- Joins a thin bellows to an ISO-K 160 flange in a high vacuum line; one at each end of the bellows, 80 a year.
- Datum: the flange's sealing face, z 0.
- Flange: socket of 159.1 mm bore, from z 12 down to a seat at z 8; passage 150 mm.
- Bellows: 0.3 mm skin, 186 mm outside and 152 mm inside. Its last fold ends at z 26.
- A steel bridge, 149 mm long and 15 mm wide, is welded across the bore from z 3 to 28. It brings in the vacuum's end load: 22,400 mm² × 0.101 MPa = 2.3 kN.
- Four claws grip the flange from behind. They reach z 20, out to a radius of 107 mm, and must back off by 2.5 mm to unhook.
- Outside air at 0.1 MPa; every joint must be helium-tight.

The cuff has to pass from a thick flange to a skin of 0.3 mm. It is turned from heavy 304 tube in one piece, so the only vacuum welds are those to its neighbours.

The neck is 159 mm outside and 150 mm inside, to fit the socket and keep the passage open. Averaged over its 2,180 mm², the bridge's 2.3 kN is 1 MPa.

At the far end a lip widens to 186 mm, to meet the bellows at the crest of its fold. It is 2.4 mm thick. Air alone bends its root by 0.101 × 13.5² / 2 × 6 / 2.4² = 10 MPa. The lip's back is rounded toward the rim, which leaves an edge of 0.7 mm. So thin an edge melts along with the skin when the two are laser-welded.

The lip's back lies at z 23.6, 3.6 mm behind the claws. They need 2.5 mm to unhook, so the joint opens without moving the bellows.

The model, in CadQuery:

```python
"""Large cuff."""

import cadquery as cq


class ISO:
    tube = 159
    bore = 150
    seat = 8


class BELLOWS:
    d = 186
    cuff = 26
    lip = 2.4


def iso_end(back):
    """The end of a tube that takes an ISO-K 160 weld flange, whose face lies on z = 0."""
    return cq.Workplane("XY", origin=(0, 0, ISO.seat)).circle(ISO.tube / 2).extrude(back - ISO.seat)


size = BELLOWS

back = size.cuff - size.lip

result = (
    cq.Workplane("XY", origin=(0, 0, back))
    .circle(size.d / 2)
    .extrude(size.lip)
    .faces("<Z")
    .edges()
    .fillet(0.7 * size.lip)
    .union(iso_end(back))
    .faces(">Z")
    .workplane()
    .hole(ISO.bore)
)
```
